- The outer link of a prosthetic finger, with a soft pad on its grip side and tip.
- Datum: the joint's axis, with x toward the tip and y toward the grip side.
- It turns between fork cheeks 8.5 mm apart, on a 2.5 mm pin in two bushes. Each bush is 3.96 mm across and 2.5 mm long.
- A coupling rod, 2.5 mm thick, pulls and pushes a 2 mm pin that lies 7.5 mm from the axis at -160 degrees.
- Fingertip, pad included: 35 mm from the axis.
- The fork is 12.4 mm wide outside, and the link should not stand out beyond it. Its cheeks end in a round of 3 mm radius about the axis, and its back ends 7 mm behind the axis.
- Load: 32 N on the pad, 29 mm out, which puts up to 230 N on the rod's pin.
- Two other finger lengths are made in small numbers.
- 500 a year, in sweat and splashes.

With three finger lengths and 500 of this one a year, a mould for each doesn't pay. Sintered PA12 takes any length from the same drawing, and gives the rounded fingertip shape at no extra cost.

The root is a hub 8 mm wide, which leaves 0.25 mm to each fork cheek. A 3 mm channel through its middle takes the rod, so the rod's pin is held on both sides, in cheeks of 2.5 mm. At 230 N the pin bears with 230 / (2 x 2.5 x 2) = 23 MPa, which nylon stands.

Ahead of the hub the body is up to 12 mm wide. Its grip side and the underside of the tip are cut away along a stepped seam, where the rubber pad is bonded. The hard back runs on over the pad as a fingernail does.

The link is tumbled and then painted, with the pad's seat masked. Sintered holes come out small, and paint narrows them further, so both pairs are reamed last, in line through the cheeks.

The model, in CadQuery:

```python
"""Distal link standard."""

import math
import cadquery as cq

BOND = 0.04  # play of a seat bonded with epoxy; retaining compound needs metal on both sides to set well
TIP_LENGTH = {"standard": 35, "long": 39.5, "short": 31.5}
HEEL_RADIUS, HEEL_ANGLE = 7.5, -160  # the coupling rod's pin
LINK_PIN = 2
SMALL_BUSH = 4
CHANNEL_HALF = 1.5
DISTAL_HUB_HALF = 4
DISTAL_ROWS = [(-8, -9.8, 4.4, 5.8, 2.3, 4, -3.6), (2, -9.2, 4.4, 6, 2.3, 4, -3), (10, -8, 4, 5.8, 2.3, 3, -2), (18, -6.1, 4.4, 5.5, 2.4, 2.5, -1),
               (25, -3.8, 6, 5.5, 2.5, 2.4, 0.8), (29.5, -1.9, 5.9, 4.8, 2.4, 2.2, 1.8), (32, -0.4, 4.9, 3.3, 2.2, 2.1, 2.2), (33.2, 1.2, 3.4, 1.2, 2, 2, 2.3)]
PAD_SEAM = [(7, 9, 0), (10.5, -2.6, 3), (19, -2, 20), (30, 0.9, 5), (40, 0.9, 0), (40, 9, 0)]
PAD_PROUD = 0.4


def polar(radius, angle, about=(0, 0)):
    return about[0] + radius * math.cos(math.radians(angle)), about[1] + radius * math.sin(math.radians(angle))


def heading(a, b):
    return math.degrees(math.atan2(b[1] - a[1], b[0] - a[0]))


HEEL = polar(HEEL_RADIUS, HEEL_ANGLE)


def outlined(circles):
    """The outline round circles (x, y, r), anticlockwise; r = 0 is a corner."""
    spans = []
    for (x0, y0, r0), (x1, y1, r1) in zip(circles, circles[1:] + circles[:1]):
        out = heading((x0, y0), (x1, y1)) - math.degrees(math.acos((r0 - r1) / math.hypot(x1 - x0, y1 - y0)))
        spans.append((polar(r0, out, (x0, y0)), polar(r1, out, (x1, y1)), out))
    outline = cq.Workplane("XY").moveTo(*spans[-1][1])
    for (x, y, r), before, span in zip(circles, spans[-1:] + spans, spans):
        if r:
            sweep_angle = (span[2] - before[2]) % 360
            outline = outline.threePointArc(polar(r, before[2] + sweep_angle / 2, (x, y)), span[0])
        outline = outline.lineTo(*span[1])
    return outline.close()


def cornered(corners):
    """A polygon of (x, y, corner radius)."""
    points = [(x, y) for x, y, _ in corners]
    sketch = cq.Sketch().polygon(points + points[:1])
    for x, y, radius in corners:
        if radius:
            sketch = sketch.vertices(cq.selectors.NearestToPointSelector((x, y, 0))).fillet(radius).reset()
    return sketch


def smooth(rows, steps, count):
    """Rows at even steps, on curves that pass through the given rows and never overshoot them."""
    rates = [[(v - u) / h for u, v in zip(a, b)] for a, b, h in zip(rows, rows[1:], steps)]
    slopes = [rates[0], *([2 * p * q / (p + q) if p * q > 0 else 0 for p, q in zip(a, b)] for a, b in zip(rates, rates[1:])), rates[-1]]
    out = []
    for i in range(count):
        s, k = i * sum(steps) / (count - 1), 0
        while k < len(steps) - 1 and s > steps[k]:
            s, k = s - steps[k], k + 1
        t, h = s / steps[k], steps[k]
        out.append([(1 + 2 * t) * (1 - t) ** 2 * a + t * (1 - t) ** 2 * h * p + t * t * (3 - 2 * t) * b + t * t * (t - 1) * h * q
                    for a, b, p, q in zip(rows[k], rows[k + 1], slopes[k], slopes[k + 1])])
    return out


def girth(x, y0, y1, z0, z1, back, front, mid, count=24):
    """Points round a section across x; its fullness toward y0 and y1 is 2 for an ellipse and 6 for nearly a rectangle."""
    points = []
    for k in range(count):
        c, s = polar(1, 360 * k / count)
        n, high = (front, y1 - mid) if c > 0 else (back, mid - y0)
        reach = (abs(c) ** n + abs(s) ** n) ** (-1 / n)
        z = (z0 + z1) / 2 + (z1 - z0) / 2 * reach * s
        points.append(cq.Vector(x, mid + high * reach * c, z))
    return points


def closed_curve(points):
    return cq.Wire.assembleEdges([cq.Edge.makeSpline(points, periodic=True, parameters=list(range(len(points) + 1)))])


def sculpted(rows, count=20):
    """A smooth solid along x through rows as for girth()."""
    steps = [math.hypot(b[0] - a[0], max(abs(v - u) for u, v in zip(a[1:5], b[1:5]))) for a, b in zip(rows, rows[1:])]
    return cq.Solid.makeLoft([closed_curve(girth(*row)) for row in smooth(rows, steps, count)])


def digit_rows(rows):
    return [(x, y0, y1, -half, half, *rest) for x, y0, y1, half, *rest in rows]


def stretched(rows, size):
    """Distal links differ only in the length between root and tip."""
    more = TIP_LENGTH[size] - DISTAL_ROWS[-1][0] - 2 * PAD_PROUD
    return [(x + more * min(max((x - 10) / 17, 0), 1), *rest) for x, *rest in rows]


size = "standard"

pad = cq.Workplane("XY").placeSketch(cornered(stretched(PAD_SEAM, size))).extrude(8, both=True)
root = outlined([(-12, -12, 0), (-6.4, -12, 0), (-6.4, -6.4, 0), (0, 0, 3.5), (3.3, 8, 0), (-12, 8, 0)]).extrude(8, both=True)
hub = outlined([(*HEEL, 2.4), (-5.5, -6.6, 0), (5.5, -4.5, 0), (5.5, 2.4, 0), (0, 0, 3.2)]).extrude(DISTAL_HUB_HALF, both=True)
channel = (
    cq.Workplane("XY")
    .polyline([(-12, -12), (-2.2, -12), (-2.2, -4.5), (2.6, -2.6), (2.6, 6), (-12, 6)])
    .close()
    .extrude(CHANNEL_HALF, both=True)
)
bush_seat = cq.Workplane("XY").circle(SMALL_BUSH / 2).extrude(8, both=True)
pin_seat = cq.Workplane("XY").center(*HEEL).circle((LINK_PIN + BOND) / 2).extrude(8, both=True)

result = (
    cq.Workplane(obj=sculpted(digit_rows(stretched(DISTAL_ROWS, size))))
    .cut(pad)
    .cut(root)
    .union(hub)
    .cut(channel)
    .cut(bush_seat)
    .cut(pin_seat)
)
```
